Two identical sheets make up an eight-bladed garden wind wheel, so the yearly need is 1,000,000. Each gives four blades that flash in the sun, and the buyer bends them into scoops by hand.

Datum: the sheet's centre, on the wheel's axis.
- Rear of hub: a 7.5 mm spigot with two opposite pointed keys reaching 5.5 mm radius. Both sheets use these keys, 45° apart.
- Front of hub: a 7.5 mm spigot with barbs 8.5 mm across, which must hold the blade ends. This sheet's four ends lie on the axis at 48.0, 48.4, 48.8 and 49.2 mm; the other sheet's lie between them.
- Wheel diameter: 220 to 280 mm.
- Packed flat, it goes into a 210 mm square bag.

The scoops must recover after gusts and last a season in the rain. Cost is tight.

The scoops have to pack flat and spring back, so I use metallised, embossed PET film, 0.2 mm thick, cut in one stroke of a steel-rule die. The buyer's bending does the forming. The tightest curl is 15 mm in radius, which strains the surface by 0.1 / 15 = 0.7%, within the elastic range.

The outline starts as a 185 mm square, which fits the bag. Four S-shaped openings divide it into blades joined at the centre. Each blade has a forked tip that stays out at the rim and a pierced corner that curls forward to the axis. On the hub the blade leans forward 15° at its root, then rolls through 105°, and a last bend lays the end flat.

The end holes are 7.8 mm: they clear the spigot but stay behind the 8.5 mm barbs. The centre hole is an eight-pointed star, so the same sheet fits the keys in both positions. The openings' inner corners have 4 mm radii against tearing.

The part in CadQuery (millimetres):

```python
"""Blade sheet."""

import math
import cadquery as cq

FILM = 0.2
FILM_HOLE = 7.8  # in the eyes, at the blades' ends
STAR_TIP, STAR_ROOT, STAR_R = 6.2, 3.8, 0.5  # a sheet's centre hole, with a point for each blade of the rotor
BLADES = 4  # a sheet
ROTOR_DEPTH = 48  # from a sheet's centre to its first eye
BLADE = [
    (14, 0, 4), (26, 0.5, 15),  # root
    (71.5, -26, 22), (95.5, 0, 20),  # S-shaped edge
    (126.5, -3.5, 0.4), (117.5, 6, 0.5), (129.5, 1.5, 0.4),  # forked tip, rounded against cuts and tears
    (13, 118, 7.5), (1.5, 104.5, 7.5),  # eye
    (28.5, 86.5, 8), (28, 23.5, 15), (10.5, 9.5, 4),  # inner edge
]
ROOT = (25, 18, 20, 15)  # leans the blade into the wind
CURL = (91, 22, 17, 105)
RETURN_R = 15  # brings the eye flat onto the hub
PITCH = 360 / BLADES
FRONT_STACK = (2 * BLADES + 1) * FILM
EYE_LEVELS = [ROTOR_DEPTH + 2 * k * FILM for k in range(BLADES)]  # the other sheet's eyes lie between these
SPAN = 400  # more than a sheet's width


def sheet_outline():
    """The corners of the flat sheet: (x, y, radius)."""
    turns = [math.radians(k * PITCH) for k in range(BLADES)]
    return [
        (x * math.cos(t) - y * math.sin(t), x * math.sin(t) + y * math.cos(t), r)
        for t in turns
        for x, y, r in BLADE
    ]


def star_outline():
    """The corners of a sheet's centre hole: (x, y, radius)."""
    turned = [(r, math.radians(k * PITCH / 4)) for k, r in enumerate([STAR_TIP, STAR_ROOT] * 2 * BLADES)]
    return [(r * math.cos(t), r * math.sin(t), STAR_R) for r, t in turned]


def rounded(corners):
    """The closed outline through these corners, each with its radius."""
    points = [cq.Vector(x, y, 0) for x, y, _ in corners]
    arcs = []
    for k, (_, _, radius) in enumerate(corners):
        corner = points[k]
        back = (points[k - 1] - corner).normalized()
        ahead = (points[(k + 1) % len(points)] - corner).normalized()
        half = back.getAngle(ahead) / 2
        reach = radius / math.tan(half)
        middle = corner + (back + ahead).normalized() * (radius / math.sin(half) - radius)
        arcs.append((corner + back * reach, middle, corner + ahead * reach))

    last = arcs[-1][2]
    shape = cq.Workplane("XY").moveTo(last.x, last.y)
    for start, middle, end in arcs:
        shape = shape.lineTo(start.x, start.y).threePointArc((middle.x, middle.y), (end.x, end.y))
    return shape.close()


def bend_line(bend, share=0):
    """The workplane across the flat at that share of a bend."""
    heading, start, radius, angle = bend
    normal = cq.Vector(math.cos(math.radians(heading)), math.sin(math.radians(heading)), 0)
    origin = normal * (start + radius * math.radians(angle * share))
    return cq.Workplane(cq.Plane(origin, cq.Vector(0, 0, 1), normal))


def beyond(line):
    """All the space on the far side of a bend line."""
    return line.rect(SPAN, SPAN).extrude(SPAN)


def bent(bend, share=1):
    """Where the film goes that lies beyond that share of a bend."""
    heading, start, radius, angle = bend
    arc = radius * math.radians(angle * share)
    turn = cq.Location((0, 0, 0), (0, 0, 1), heading)
    roll = cq.Location((start, 0, radius), (0, 1, 0), -angle * share)
    return turn * roll * cq.Location((-start - arc, 0, -radius)) * turn.inverse


def blade_bends(level):
    """Root, curl, and the return that lays the eye face down at that level."""
    scoop = bent(ROOT) * bent(CURL)
    up = cq.Plane(scoop.inverse).zDir
    heading, angle = math.degrees(math.atan2(up.y, up.x)), math.acos(-up.z)
    short = level - (scoop * bent((heading, 0, RETURN_R, math.degrees(angle)))).toTuple()[0][2]
    return ROOT, CURL, (heading, short / math.sin(angle), RETURN_R, math.degrees(angle))


def flat_sheet():
    star = rounded(star_outline()).extrude(FILM, both=True)
    return rounded(sheet_outline()).extrude(FILM / 2, both=True).cut(star)


def flat_blade():
    """One blade of the flat sheet, from just inside its root bend."""
    pieces = flat_sheet().intersect(beyond(bend_line(ROOT).workplane(offset=-1))).solids().vals()
    return cq.Workplane(obj=max(pieces, key=lambda s: s.Volume()))


def section(blade, line):
    """The outline of the film where a bend line crosses it."""
    face = cq.Face.makeFromWires(line.rect(SPAN, SPAN).val())
    return blade.val().intersect(face).Faces()[0].outerWire()


def curled_blade(level):
    """One blade from its root outward: a loft round each bend, and the flat that follows it."""
    blade, bends = flat_blade(), blade_bends(level)
    curled, place = cq.Workplane("XY"), cq.Location()
    for bend, following in zip(bends, (*bends[1:], None)):
        shares = [k / 10 for k in range(11)]
        sections = [section(blade, bend_line(bend, s)).moved(place * bent(bend, s)) for s in shares]
        place = place * bent(bend)
        flat = blade.intersect(beyond(bend_line(bend, 1)))
        if following:
            flat = flat.cut(beyond(bend_line(following)))
        curled = curled.union(cq.Solid.makeLoft(sections)).union(flat.val().moved(place))
    return curled


centre = cq.Workplane("XY").box(2 * ROOT[1], 2 * ROOT[1], 1).rotate((0, 0, 0), (0, 0, 1), ROOT[0])
sheet = flat_sheet().intersect(centre)  # the centre stays flat
for k, level in enumerate(EYE_LEVELS):
    sheet = sheet.union(curled_blade(level).rotate((0, 0, 0), (0, 0, 1), k * PITCH))

# through the four eyes
eye_hole = (
    cq.Workplane("XY", origin=(0, 0, ROTOR_DEPTH))
    .circle(FILM_HOLE / 2)
    .extrude(FRONT_STACK, both=True)
)

result = sheet.cut(eye_hole)
```
